A robot's wrist head swings by ±140° in a fork, held on one side by its reducer and on the other by a 40 x 52 x 7 ball bearing that this part carries. Measured inward from the fork's outer face, the cheek is 8 mm thick with a 54 mm bore and four M4 threads on a 63 mm circle, and the bearing lies between 18 and 25; outside, a cover leaves a room 74 mm wide and 7 deep. A cable spool 26 mm wide turns inside the part with leads that must not chafe, the bearing carries up to 1.2 kN, the part goes in last and must come out for service, and 600 are needed a year.

Last in means through the cheek: the bearing, already pressed on, is 52 mm wide and passes the 54 mm bore. A spigot of 53.96 mm then centres the part, and a flange 71 mm wide and 3 thick takes four M4 button-head screws inside the cover's room. Their heads are 2.2 mm high and end 5.2 mm from the cheek; cap heads of 4 mm would touch the cover.

Strength isn't the issue. 1.2 kN acting 13.5 mm from the cheek gives about 4 MPa in the 43 mm neck. So the bore can be 34 mm, which leaves 4 mm round the spool and a 3 mm wall under the bearing. Both ends of the bore are flared, so that no lead rubs on an edge. The inner flare reaches 3 mm under the bearing and, with the 0.5 mm chamfer outside, leaves 1 mm of wall at the tip. The other 4 mm of the seat keep the full wall and can carry the bearing alone: even as a free ring, with the load spread over half its round, they bend with 0.047 x 1200 x 18.5 = 1040 N mm, and 1040 / (4 x 3² / 6) = 173 MPa is about half the 340 MPa at which normalised C45 yields.

The neck's step up from 40 to 43 mm stops the inner ring and stays clear of the outer one. C45 is turned from tube, and the bearing's seat is ground. Two M4 threads in the flange take jacking screws that push the part out.

The part in build123d (millimetres):

```python
"""Trunnion. Bolted to the fork's cheek, and hollow for the cable spool; its bearing slides into the wrist head.
z = 0 is the fork's outer face and +z points out of the fork, so depths measured inward are negative here."""

import math
from typing import NamedTuple
from build123d import *

FOREARM_LENGTH = 600
LEAD_IN = 0.5
DRILL_POINT = 140
SLIP = 0.04
JOURNAL_GRIP = 0.01
PITCH = {3: 0.5, 4: 0.7, 5: 0.8, 6: 1, 8: 1.25, 10: 1.5, 12: 1.75, 16: 2, 50: 1.5}
CLEARANCE = {3: 3.4, 4: 4.5, 5: 5.5, 6: 6.6, 8: 9, 10: 11, 12: 13.5, 16: 18}
COUNTERBORE = {4: 8, 5: 10, 6: 11, 8: 15, 10: 18, 12: 20}


class Ring(NamedTuple):
    bore: float
    d: float
    w: float


def polar(r, angle, about=(0, 0)):
    return about[0] + r * math.cos(math.radians(angle)), about[1] + r * math.sin(math.radians(angle))


def circle_of(pcd, count, first=0, about=(0, 0)):
    return [polar(pcd / 2, first + k * 360 / count, about) for k in range(count)]


NEAR_FACE = -62
FORK = 54
TRUNNION_BEARING, TRUNNION_Y, TRUNNION_SPIGOT, TRUNNION_FLANGE, TRUNNION_PCD = Ring(40, 52, 7), -37, 54, Ring(34, 71, 3), 63


def top(z, x=0, y=0):
    return Plane((x, y, z), (1, 0, 0), (0, 0, 1))


def near(y, x=0, z=0):
    """Looks to -y; its coordinates are x and z."""
    return Plane((x, y, z), (1, 0, 0), (0, -1, 0))


def outline(corners):
    """A face through corners (x, y) or (x, y, radius)."""
    points, turns = [Vector(c[0], c[1]) for c in corners], []
    for k, (here, corner) in enumerate(zip(points, corners)):
        back, on = (points[k - 1] - here).normalized(), (points[(k + 1) % len(points)] - here).normalized()
        r, half = (corner[2] if len(corner) > 2 else 0), math.radians(back.get_angle(on)) / 2
        run = r / math.tan(half)
        turns.append((here + back * run, here + (back + on).normalized() * (r / math.sin(half) - r) if r else None, here + on * run))
    with BuildSketch() as sketch:
        with BuildLine():
            for k, (start, crown, end) in enumerate(turns):
                if (turns[k - 1][2] - start).length > 1e-6:
                    Line(turns[k - 1][2], start)
                if crown is not None:
                    ThreePointArc(start, crown, end)
        make_face()
    return sketch.sketch


def steps(start, *lands):
    """The corners (radius, z) of stepped diameters, each given as (diameter, z of its end)."""
    ends = [start, *(z for _, z in lands)]
    return [(d / 2, z) for (d, _), *pair in zip(lands, ends, ends[1:]) for z in pair]


def section_of(outside, inside, edge=LEAD_IN):
    """The half section between two rising chains of corners, with every outer edge chamfered."""
    points, section = [Vector(p) for p in (*outside, *inside[::-1])], []
    for k, here in enumerate(points):
        back, on = points[k - 1] - here, points[(k + 1) % len(points)] - here
        if edge and here.X > 0 and on.cross(back).Z > 0 and abs(back.dot(on)) < 1e-6 and min(back.length, on.length) > 2 * edge:
            section += [here + back.normalized() * edge, here + on.normalized() * edge]
        else:
            section.append(here)
    return [(p.X, p.Y) for p in section]


def turned(section, face=Plane.XY):
    with BuildPart() as part:
        revolve(Plane.XZ * outline(section), Axis.Z)
    return part.part if face is Plane.XY else face * part.part


class Holes(NamedTuple):
    """Like holes drilled into a face; sink is the diameter and height of a counterbore that stands on that face."""
    name: str
    face: Plane
    at: list
    d: float
    depth: float
    thread: tuple = ()
    sink: tuple = ()
    reamed: bool = False
    point: float = DRILL_POINT

    def places(self, lift=0):
        return [self.face.location * Pos(x, y, lift) for x, y in self.at]

    def cutters(self):
        tip = self.depth + self.d / 2 / math.tan(math.radians(self.point / 2))
        mouth = 0 if self.sink else 1
        lands = [(self.d, -self.thread[1]), (self.thread[0], mouth)] if self.thread else [(self.d, mouth)]
        side = steps(-self.depth, *lands, *([self.sink] if self.sink else []))
        hole = turned([(0, -tip), *side, (0, side[-1][1])])
        return [place * hole for place in self.places()]


def tapped(name, face, at, m, length, sink=()):
    return Holes(name, face, at, m - PITCH[m], length + 3 * PITCH[m], (m, length), sink)


def bolted(name, face, at, m, grip, sunk=0):
    return Holes(name, face, at, CLEARANCE[m], grip + 1, sink=(COUNTERBORE[m], sunk) if sunk else ())


def machine(*features):
    """Takes machined features off the part that is being built."""
    for feature in features:
        cutters = feature.cutters()
        for cutter in [cutters] if isinstance(feature, Holes) else cutters:
            add(cutter, mode=Mode.SUBTRACT)


TRUNNION_THREADS = tapped("trunnion screws", near(NEAR_FACE, -FOREARM_LENGTH), circle_of(TRUNNION_PCD, 4, 45), 4, -NEAR_FACE - FORK + 2)
TRUNNION_TIP, TRUNNION_R = NEAR_FACE - TRUNNION_Y, TRUNNION_FLANGE.bore / 2
TRUNNION_SECTION = section_of(
    steps(TRUNNION_TIP, (TRUNNION_BEARING.bore + JOURNAL_GRIP, TRUNNION_TIP + TRUNNION_BEARING.w), (TRUNNION_BEARING.bore + 3, NEAR_FACE + FORK),
          (TRUNNION_SPIGOT - SLIP, 0), TRUNNION_FLANGE[1:]),
    [(TRUNNION_R + 1.5, TRUNNION_TIP), (TRUNNION_R, TRUNNION_TIP + 3), (TRUNNION_R, -11), (TRUNNION_R + 3, -3), (TRUNNION_R + 9, TRUNNION_FLANGE.w)])
TRUNNION_CUTS = [bolted("screw holes", top(TRUNNION_FLANGE.w), TRUNNION_THREADS.at, 4, TRUNNION_FLANGE.w),
                 tapped("jacking threads", top(TRUNNION_FLANGE.w), circle_of(TRUNNION_PCD, 2, 90), 4, TRUNNION_FLANGE.w + 2)]

with BuildPart() as part:
    add(turned(TRUNNION_SECTION))
    machine(*TRUNNION_CUTS)

result = part.part
```
